Please design the iron core of the upper radial magnetic bearing in a vacuum pump. It pulls a laminated target on the shaft, radius 19.8 and 28 mm long, back to the centre. With the pump on its side it must lift 50 N from the backup bearing, where the shaft lies 0.1 mm off centre. The shaft may also shift 0.15 mm endways.

Each pole gets a coil of 100 turns at up to 2.3 A. Coils work in pairs that pull along 0, 90, 180 and 270°. The current changes fast.

The core sits in an aluminium column with a bore of radius 42, at up to 80 °C, and must never come loose. A key of 3 mm diameter runs through at radius 37.5, at 22.5°. Two bundles of leads pass at 135° and 225°, centred on radius 36.75, each needing 13 mm along the circumference by 4.5 mm. The backup bearing must always touch before the core does. We build 600 pumps a year.

Four pulling directions with a pair of poles each make eight poles. Fast currents call for thin sheet, so the core is a bonded stack of stamped 0.35 mm M270-35A.

The bore is radius 20.1. Its 0.3 mm gap is three times the backup clearance. Poles are 9 mm wide and the stack is 25 mm long, so the target overhangs 1.5 mm at each end and endways play never uncovers a pole. With the shaft landed the gap is 0.4 mm and the field 0.72 T. Two poles of 225 mm² then pull 86 N along their axis, 1.7 times the need.

The yoke is 10 mm thick, a little more than a pole. The lead ducts lie between pairs, where little flux crosses, and the key hole sits behind a pole.

The outside is 0.096 mm larger than the column's bore in diameter. At 80 °C the aluminium outgrows the steel by about 0.06 mm, so the fit stays tight.

CAD program (build123d, mm):

```python
"""Upper core."""

from build123d import *

PLAY = 0.05
CORE_SHRINK = 0.048
AIR_GAP = 0.3
TARGET_R = 19.8
UPPER_L = 28
OVERHANG = 1.5  # of a target beyond each face of its core
CORE_R = 42
YOKE_R = 32
POLE_W = 9
SLOT_R = 21.6
KEY_PLACE = Rot(0, 0, 22.5) * Pos(37.5, 0)
KEY_D = 3
DUCT_R = 36.75
DUCT_L = 13
DUCT_W = 4.5
SIGNAL_ANGLE = 135
POWER_ANGLE = 225
target = UPPER_L
poles = 8
width = POLE_W
yoke = YOKE_R
shoes = False

with BuildPart() as stack:
    with BuildSketch():
        Circle(CORE_R + CORE_SHRINK)
        Circle(yoke, mode=Mode.SUBTRACT)
        with PolarLocations(yoke / 2, poles, 180 / poles):
            Rectangle(yoke + 1, width)
        if shoes:
            Circle(SLOT_R)
            with PolarLocations(SLOT_R, poles):
                Rectangle(4, 2.2, mode=Mode.SUBTRACT)
        Circle(TARGET_R + AIR_GAP, mode=Mode.SUBTRACT)
        with Locations(*[Rot(0, 0, angle) * Pos(DUCT_R, 0) for angle in (SIGNAL_ANGLE, POWER_ANGLE)]):
            SlotOverall(DUCT_L, DUCT_W, rotation=90, mode=Mode.SUBTRACT)
        with Locations(KEY_PLACE):
            Circle(KEY_D / 2 + PLAY, mode=Mode.SUBTRACT)
    extrude(amount=target - 2 * OVERHANG)

result = stack.part
```
